- A two-wheel robot of 400 g leans on a free steel ball in front of its axle or behind it. This part holds one ball under the circuit board; 800 are needed a year.
- Datum: the board's underside, 14.9 mm above the floor.
- Ball: 12 mm diameter, centre 8.5 mm below the datum. It must roll freely in all directions and stay in when the robot is lifted.
- A bearing disc, 12.2 mm across and 3.5 thick, lies against the board above the ball and takes its upward load in a 118° conical hollow, 7.2 mm wide and 2.2 deep, in its lower face.
- Board: 1.6 mm thick, with two 2.2 mm holes, 9.5 mm to each side of the ball.
- Below, it may enter a 16.6 mm round hole in a cover plate whose top is 11 mm under the datum.
- Loads: up to 4 N on the ball, mostly upward, and side knocks from tape edges. Dust and hair on the floor.

The ball slides in its socket, so the part is acetal, which runs dry on steel with little friction. Moulding forms socket, ears and holes in one piece. The core draws out toward the board, and ball and disc go in the same way.

The bore is 12.5 mm at the board and narrows to a spherical seat with 0.15 mm play round the ball. At the bottom the seat closes to a lip of 11.1 mm, too narrow for the 12 mm ball, so it can't drop out. The board closes the top, and no retaining ring is needed.

The body is 15 mm across, which leaves about 1.25 mm of wall and passes the plate's hole. It ends 11.1 mm below the board, 3.8 mm above the floor.

Two ears take M2 screws. They are 7.6 mm high, so a 12 mm screw passes ear and board and leaves 2.8 mm for a locknut. A 4 mm screw head reaches in to 7.5 mm from the ball's axis, but the 0.5 mm root fillet under the ear reaches out to 7.9 mm, and the head's rim would land on it about 0.2 mm early. So each hole has a round relief from the ear's underside down to the end of the body, 4.4 mm across at the ear and a little wider below, so that it draws out toward the floor. It takes 0.1 to 0.2 mm off the wall and leaves 1.1 mm there, and the heads seat flat.

The model, in CadQuery:

```python
"""Caster cup. Origin on the face that lies against the board."""

from math import radians, sqrt, tan
import cadquery as cq

SIDES = (1, -1)
DRAFT, ROOT_R = 0.6, 0.5
M2_CLEAR = 2.2
BOARD_T = 1.6
LOWER_TOP = 16.5
LOWER_Z = LOWER_TOP - BOARD_T
BALL_D = 12
BALL_LIFT = 0.4
BALL_PLAY = 0.15
BALL_Z = BALL_D / 2 + BALL_LIFT
CUP_D, CUP_H, CUP_BORE = 15, 11.1, 12.5
EAR_X, EAR_D, EAR_H = 9.5, 5, 7.6
HEAD_RELIEF_D = 4.4  # clears the 4 mm head of the M2 screw

centre, ball = BALL_Z - LOWER_Z, BALL_D / 2 + BALL_PLAY
lip, lean = sqrt(ball ** 2 - (CUP_H + centre) ** 2), CUP_H * tan(radians(DRAFT))

body = (
    cq.Workplane("YZ")
    .polyline([(0, 0), (CUP_D / 2, 0), (CUP_D / 2 - lean, -CUP_H), (0, -CUP_H)])
    .close()
    .revolve(360, (0, 0), (0, 1))
)
cup = (
    cq.Workplane("XY")
    .slot2D(2 * EAR_X + EAR_D, EAR_D)
    .extrude(-EAR_H, taper=DRAFT)
    .union(body)
)
# Roots of the ears, where they meet the cup
cup = (
    cup.edges()
    .filter(lambda e: e.Center().z < -1 and 6 < abs(e.Center().x) < CUP_D / 2)
    .fillet(ROOT_R)
)
cup = cup.faces("<Z").edges().chamfer(0.5)

# The ball goes in from above and can't pass the lip
mid_z = (centre - CUP_H) / 2
bore = (
    cq.Workplane("XZ")
    .moveTo(0, 0)
    .lineTo(CUP_BORE / 2, 0)
    .lineTo(ball, centre)
    .threePointArc((sqrt(ball ** 2 - (mid_z - centre) ** 2), mid_z), (lip, -CUP_H))
    .lineTo(0, -CUP_H)
    .close()
    .revolve(360, (0, 0), (0, 1))
)
cup = cup.cut(bore)

for s in SIDES:
    cup = cup.cut(
        cq.Workplane(
            obj=cq.Solid.makeCone(
                M2_CLEAR / 2, M2_CLEAR / 2 + lean, EAR_H, pnt=cq.Vector(s * EAR_X, 0, -EAR_H)
            )
        )
    )
# Reliefs through the root fillets, so that the screw heads seat flat on the ears
for s in SIDES:
    cup = cup.cut(
        cq.Workplane(
            obj=cq.Solid.makeCone(
                HEAD_RELIEF_D / 2 + lean,
                HEAD_RELIEF_D / 2,
                CUP_H - EAR_H,
                pnt=cq.Vector(s * EAR_X, 0, -CUP_H),
            )
        )
    )

result = cup
```
